A screw-driven carriage pushes whichever of four sample racks stands in line, and pulls back one that sticks. The racks change sideways past it while it is home.

Datum: the rack's centre line, x to the rear, heights above the bench, mm; carriage at home.

- Rail block: 20 wide, centred on x = 296, y = 12, top at 249; M3 holes 10 × 15 apart.
- Lead screw along x at y = -8, height 247.5. Its nut has an M12 × 1 thread, 9.5 long, entered from the front, and must not work loose.
- Each rack's rail, 9 wide, ends at x = 290 and hangs from 256 to 262.5. Behind it a 3 mm pin at x = 299.5, y = -3 reaches down to 257.
- Beam below, top at 239; end stop at x = 297, reaching to y = 0. Behind it, from x = 298.5, stands the screw's bearing housing, which reaches to y = 0.8 and up to 256.
- 70 N, 140 N at peak, over 186 of travel.
- One per machine, 300 a year.

Nut, guide and pushing face must stay true to one another, so all three are milled in one piece from a 6061 block.

A plate 3.2 mm thick is screwed to the rail block. Beside it hangs the nut's housing, 15 mm high, 1 mm above the beam and 0.7 mm from the rail block. The M12 × 1 thread is tapped from the front.

A finger rises from the housing to 261.5, 1 mm under the rack's slide. It stands from x = 291 to 296.5: 1 mm behind the rail's end and 1.5 mm before the pin. The racks can therefore pass sideways, yet the finger both pushes and pulls.

At 140 N, acting about 4 mm above its root, the finger bends with some 9 MPa, so stress does not set its size. It also has room for an M3 set screw, which goes down through it and locks the nut.

The part in CadQuery (millimetres):

```python
"""Pusher. The feed's carriage. Its finger stands between the tail of the rail that is in line and that slide's drag pin."""

import cadquery as cq

CLEAR = {2: 2.4, 2.5: 2.9, 3: 3.4, 4: 4.5, 5: 5.5, 6: 6.6}

PUSH_GAP = 1
SLIDE_RAIL_X = (57, 290)
BEAM_Z = (234, 239)
FEED_Y = -8
FEED_Z = 247.5
FEED_RAIL_Y = 12
FEED_BLOCK_X = 296
NUT_X = (287, 296.5)
PUSHER_TOP, FINGER_TOP, NUT_SCREW_X = 252.2, 261.5, 293.75


def block(x, y, z):
    """A box between two x, two y and two z."""
    size = [b - a for a, b in (x, y, z)]
    return cq.Workplane("XY", origin=(x[0], y[0], z[0])).box(*size, centered=False)


RAILS = {9: dict(high=6.5, pitch=20, seat=3, wide=20, top=10), 12: dict(high=8, pitch=25, seat=3.5, wide=27, top=13)}  # MGN profile rails

seat = BEAM_Z[1] + RAILS[9]["top"]
corner = (  # the cutter's corner
    cq.Workplane("XY", origin=(NUT_X[1], 1.3, seat))
    .moveTo(0, -1.6)
    .lineTo(0, 0)
    .lineTo(1.6, 0)
    .threePointArc((1.6 * (1 - 0.5**0.5), -1.6 * (1 - 0.5**0.5)), (0, -1.6))
    .close()
    .extrude(PUSHER_TOP - seat)
)
nut = cq.Workplane("YZ", origin=(NUT_X[0], FEED_Y, FEED_Z)).circle(12 / 2).extrude(NUT_X[1] - NUT_X[0])  # M12 x 1 for the nut
nut_screw = cq.Workplane("XY", origin=(NUT_SCREW_X, FEED_Y, FEED_Z)).circle(3 / 2).extrude(FINGER_TOP - FEED_Z)  # a set screw locks the nut
block_screws = (
    cq.Workplane("XY", origin=(FEED_BLOCK_X, FEED_RAIL_Y, seat))
    .rarray(10, 15, 2, 2)
    .circle(CLEAR[3] / 2)
    .extrude(PUSHER_TOP - seat)
)

pusher = (
    block(NUT_X, (FEED_Y - 8, 1.3), (FEED_Z - 7.5, FEED_Z + 7.5))
    .union(block((NUT_X[0], FEED_BLOCK_X + 10), (1.3, FEED_RAIL_Y + 10.7), (seat, PUSHER_TOP)))
    .union(corner)
    .union(block((SLIDE_RAIL_X[1] + PUSH_GAP, NUT_X[1]), (FEED_Y - 3.5, 1.3), (FEED_Z + 7.5, FINGER_TOP)))
    .cut(nut)
    .cut(nut_screw)
    .cut(block_screws)
)

result = pusher
```
